Design the frame that closes the magnetic circuit of a 12 V relay from the core's foot to a rocking armature. Datum: its outer upright face (x = 0) and the board (z = 0).

- Core: axis x 7.25, section 10 mm², shoulder at z 3.3, tail 2.7 diameter, which swells to 2.8 as it is staked.
- Armature: rocks on the outer edge at z 22.35. Its neck is 5.1 wide as far as x 2.0, where it widens to 8.8. It needs 0.2 side play. Cover ribs hang to z 24.2 above.
- Base: floor z 1.7. Grooves 8.8 wide and 1.7 long in x at z 5, widening upward. Narrow ribs in them, faces at y ±4.1, run from z 5 to 8. Lower ribs at x 5.6 and 8.4 have faces at y ±3.62.
- Coil former: two sockets 5.2 apart, x 10.6 to 12.6.
- Spring: 0.15 leaf on the outer face, with 1.3 holes at y ±2.1, z 10.

Quantity: 5,000,000 yearly.

Flux must pass easily and leave little magnetism behind, so this is low-carbon magnetic iron, stamped, annealed and nickel plated. At 1.6 mm thick its narrowest section on the way to the core, in the foot, has 7.4 × 1.6 = 11.8 mm², more than the core's 10 mm². The bend's inside radius is 0.8 mm, half the thickness.

Two ears, 1.5 mm wide, rise to z 23.9 on either side of the hinge edge and leave the armature's neck 0.2 mm a side. The corners beside the edge are relieved, so the neck bears on straight metal.

Barbs at z 6.5, 0.13 mm high with their crests rounded, cut the grooves' narrow ribs. The foot, 7.4 mm wide, squeezes between the lower ribs by 0.08 mm a side. Its end narrows to a 5.1 mm toe that keys the coil former. Two studs pushed out of the upright are upset over the spring, which saves separate rivets.

The model, in CadQuery:

```python
"""Yoke. Origin on the board, under the outer face. The corners between hinge edge and ears are relieved."""

from math import pi
import cadquery as cq

WIDTH = 13  # this and every other size across the relay (_W, _Y)
BITE = 0.15  # of a barb into plastic, a side, before its crest is rounded
PLAY = 0.2
FLOOR_Z = 1.7
GROOVE_Z = 5
GRIP_Y = 4.1
GRIP_Z = 8
YOKE_X, YOKE_T, YOKE_W, YOKE_STEP_Z, EAR_Z = 0.2, 1.6, 8.5, 18.1, 23.9
CORE_X = 7.45
POLE_Z = 22.3
CORE_HOLE_D = 2.8
YOKE_R, YOKE_FOOT_L, YOKE_FOOT_W, TOE_X, TOE_W = 0.8, 12.4, 7.4, 10.3, 5.1  # the toe keys the bobbin
YOKE_EDGE_Y, YOKE_BARB_Z, EAR_CHAMFER = 4.35, 6.5, (0.4, 0.7)
STUD_Y, STUD_Z = 2.1, 10
YOKE_STUD = dict(blank_d=1.2, d=1.3, upset_d=1.8, upset_h=0.2)  # as pushed out, the spring's hole, its head
NECK_W = 5.1
RESIDUAL_GAP, EDGE_RELIEF = 0.05, 0.3
POLE_DROP = 0.1  # the armature closes past level, onto the pole's far rim, where the pole's height hardly changes the stroke
EDGE_Z = POLE_Z + POLE_DROP - RESIDUAL_GAP
SPRING_T = 0.15
IRON_CORNER = 0.4


def barb(y, z, bite=BITE):
    """A tooth on an edge that is pressed downward: a ramp, its crest at z, and a steep back."""
    return [(y, z - 4 * bite), (y + bite, z), (y, z + 2 * bite)]


EAR_Y = NECK_W / 2 + PLAY
YOKE_HALF = [(YOKE_FOOT_W / 2, GROOVE_Z), *barb(GRIP_Y, YOKE_BARB_Z),
             (GRIP_Y, GRIP_Z + 0.3), (YOKE_EDGE_Y, GRIP_Z + 0.8), (YOKE_EDGE_Y, YOKE_STEP_Z),
             (YOKE_W / 2, YOKE_STEP_Z + 0.3), (YOKE_W / 2, EAR_Z), (EAR_Y, EAR_Z),
             (EAR_Y, EDGE_Z + 3 * EDGE_RELIEF), (EAR_Y + EDGE_RELIEF, EDGE_Z - EDGE_RELIEF), (EAR_Y - 3 * EDGE_RELIEF, EDGE_Z)]
TOE_HALF = [(TOE_X - 1.1, YOKE_FOOT_W / 2), (TOE_X, TOE_W / 2), (YOKE_FOOT_L, TOE_W / 2)]


def side_view(height, length, floor, thickness, radius):
    """Section of a strip that is bent from upright to level."""
    bend = thickness + radius
    return (
        cq.Workplane("XZ")
        .moveTo(0, height)
        .lineTo(0, floor + bend)
        .tangentArcPoint((bend, floor), relative=False)
        .lineTo(length, floor)
        .lineTo(length, floor + thickness)
        .lineTo(bend, floor + thickness)
        .tangentArcPoint((thickness, floor + bend), relative=False)
        .lineTo(thickness, height)
        .close()
    )


def end_view(half, corner):
    """Outline of an upright strip, with rounded corners."""
    points = [*half, *[(-y, z) for y, z in reversed(half)], half[0]]
    return cq.Sketch().polygon(points).vertices().fillet(corner).reset()


def top_view(half, corner):
    """Outline of a level leg, which starts square at its root."""
    points = [*[(x, -y) for x, y in half], *reversed(half)]
    return cq.Sketch().polygon([*points, points[0]]).vertices("not <X").fillet(corner).reset()


def through(x, y, z):
    """A pair of places whose z runs along the relay."""
    return [cq.Location((x, side, z), (0, 90, 0)) for side in (-y, y)]


def rivet_tail(d, grip, upset_d, upset_h, blank_d=None):
    """A shank that points down through a grip and is upset there; its blank is a plain rod of the same volume."""
    if blank_d:
        length = (grip * d ** 2 + upset_h * upset_d ** 2) / blank_d ** 2
        return cq.Workplane().circle(blank_d / 2).extrude(-length)
    head = cq.Workplane(origin=(0, 0, -grip)).circle(upset_d / 2).extrude(-upset_h)
    return cq.Workplane().circle(d / 2).extrude(-grip).union(head)


def studs(plate, places, thickness, grip, staked, blank_d, **sizes):
    """Studs that a larger punch pushes out of a plate, from behind; they are upset over a leaf."""
    stud = rivet_tail(grip=grip, **sizes, blank_d=None if staked else blank_d).val()
    punch_d = blank_d + 0.6
    depth = stud.Volume() / (pi * punch_d ** 2 / 4)
    punch = cq.Workplane(origin=(0, 0, thickness)).circle(punch_d / 2).extrude(-depth).val()
    for place in places:
        plate = plate.union(stud.moved(place)).cut(punch.moved(place))
    return plate


staked = True

upright = (
    cq.Workplane("YZ")
    .placeSketch(end_view([(YOKE_FOOT_W / 2, 0), *YOKE_HALF], IRON_CORNER))
    .extrude(YOKE_T)
)
foot = (
    cq.Workplane("XY")
    .placeSketch(top_view([(0, YOKE_FOOT_W / 2), *TOE_HALF], IRON_CORNER))
    .extrude(GROOVE_Z)
)
strip = side_view(EAR_Z, YOKE_FOOT_L, FLOOR_Z, YOKE_T, YOKE_R).extrude(WIDTH / 2, both=True)
ear_chamfer = (
    cq.Workplane("XZ")
    .polyline([(0, EAR_Z), (0, EAR_Z - EAR_CHAMFER[1]), (EAR_CHAMFER[0], EAR_Z)])
    .close()
    .extrude(WIDTH / 2, both=True)
)
core_hole = cq.Workplane("XY").center(CORE_X - YOKE_X, 0).circle(CORE_HOLE_D / 2).extrude(GROOVE_Z)

yoke = upright.union(foot).intersect(strip).cut(ear_chamfer).cut(core_hole)
yoke = studs(yoke, through(0, STUD_Y, STUD_Z), YOKE_T, SPRING_T, staked, **YOKE_STUD)

result = yoke
```
